This plate closes the soundbox of a bowed lyre and radiates its sound. Datum: tail end y 0, centre line x 0, in mm.

- It lies in a 3 mm deep rebate, flush with the frame: 220 wide at the tail with corners of radius 30, 215 wide at y 314, where it butts against a shoulder. The rim under it is 6.5 to 9 wide at the sides.
- Two bridge feet press on it at (−7, 157) and (29, 145), up to 35 N each. A stiffening bar 5 wide runs under each; the right one passes through (28, 150) and leans 13 degrees to the left toward the head.
- A soundpost of 12 × 7, turned 18 degrees, passes through it at (−41, 168) and must not touch.
- A saddle 26 wide and 4.5 deep stands on the rim at x −5, y 0.
- Air in the box must sound outward.
- Indoor humidity 35 to 65 %. 40 a year.

The plate has to be light and stiff along the strings, so it is quarter-sawn spruce with the grain lengthwise, 3 mm thick to fill the rebate. The bars carry the feet; a bare plate this thin would sag.

Two round holes of 30 mm let the air sound, 84 apart at y 170. The left one also passes the soundpost: its farthest corner lies 9.1 mm from the hole's centre, so nearly 6 mm stay free. The right one is its mirror image and clears the slanted bar by 0.6 mm, which leaves no room for a larger hole.

At the tail a notch 26.4 wide takes the saddle. The 0.2 mm each side lets the spruce shrink without splitting on the hard saddle. Its corners are rounded for the cutter.

The blank is a joined sheet sanded to thickness, and one router set-up cuts outline, notch and holes. The outer front edge is rounded 1.5 mm; the edge at the shoulder stays square for a tight joint.

CAD program (CadQuery, mm):

```python
"""Soundboard. Quarter-sawn spruce, with the grain lengthwise."""

import math

import cadquery as cq

WIDTH, TAIL_WIDTH, TAIL_R = 215, 220, 30
BOX_LENGTH, FLANK_R = 314, 3000
FRONT_ROUND = 1.5
TOP_THICK = 3
SOUND_HOLE_D, SOUND_HOLE_PITCH, SOUND_HOLE_Y = 30, 84, 170
TAIL_X, SADDLE_WIDTH, SADDLE_THICK = -5, 26, 4.5
FIT_R = 1  # corners of the pieces that are let in
GLUE_GAP, SADDLE_PLAY = 0.1, 0.4  # added to the radius of the notch's corners; beside the saddle, for the spruce to shrink


def soundboard_outline():
    # the flanks lean in from the tail, then bend towards the neck in a wide hollow arc
    lean = math.atan2((TAIL_WIDTH - WIDTH) / 2, BOX_LENGTH)
    tangent = FLANK_R * math.tan(lean / 2)
    bend_y = BOX_LENGTH - tangent * math.cos(lean)

    def bend_point(y):
        rise = BOX_LENGTH + tangent - y
        return WIDTH / 2 + FLANK_R - math.sqrt(FLANK_R**2 - rise**2), y

    start, middle, end = [bend_point(y) for y in (bend_y, (bend_y + BOX_LENGTH) / 2, BOX_LENGTH)]
    return (
        cq.Workplane("XY")
        .moveTo(-TAIL_WIDTH / 2, 0)
        .lineTo(TAIL_WIDTH / 2, 0)
        .lineTo(*start)
        .threePointArc(middle, end)
        .lineTo(-end[0], end[1])
        .threePointArc((-middle[0], middle[1]), (-start[0], start[1]))
        .close()
    )


def saddle_notch():
    return (
        cq.Workplane("XY")
        .center(TAIL_X, 0)
        .rect(SADDLE_WIDTH + SADDLE_PLAY, 2 * SADDLE_THICK)
        .extrude(-TOP_THICK)
        .edges("|Z")
        .fillet(FIT_R + GLUE_GAP)
    )


# the blank is two book-matched halves, drawn as one
board = soundboard_outline().extrude(-TOP_THICK).edges("|Z").edges("<Y").fillet(TAIL_R)
board = board.faces(">Z").edges("not >Y").fillet(FRONT_ROUND)
board = board.cut(saddle_notch())

sound_holes = (
    cq.Workplane("XY")
    .center(0, SOUND_HOLE_Y)
    .rarray(SOUND_HOLE_PITCH, 1, 2, 1)
    .circle(SOUND_HOLE_D / 2)
    .extrude(-TOP_THICK)
)

result = board.cut(sound_holes)
```
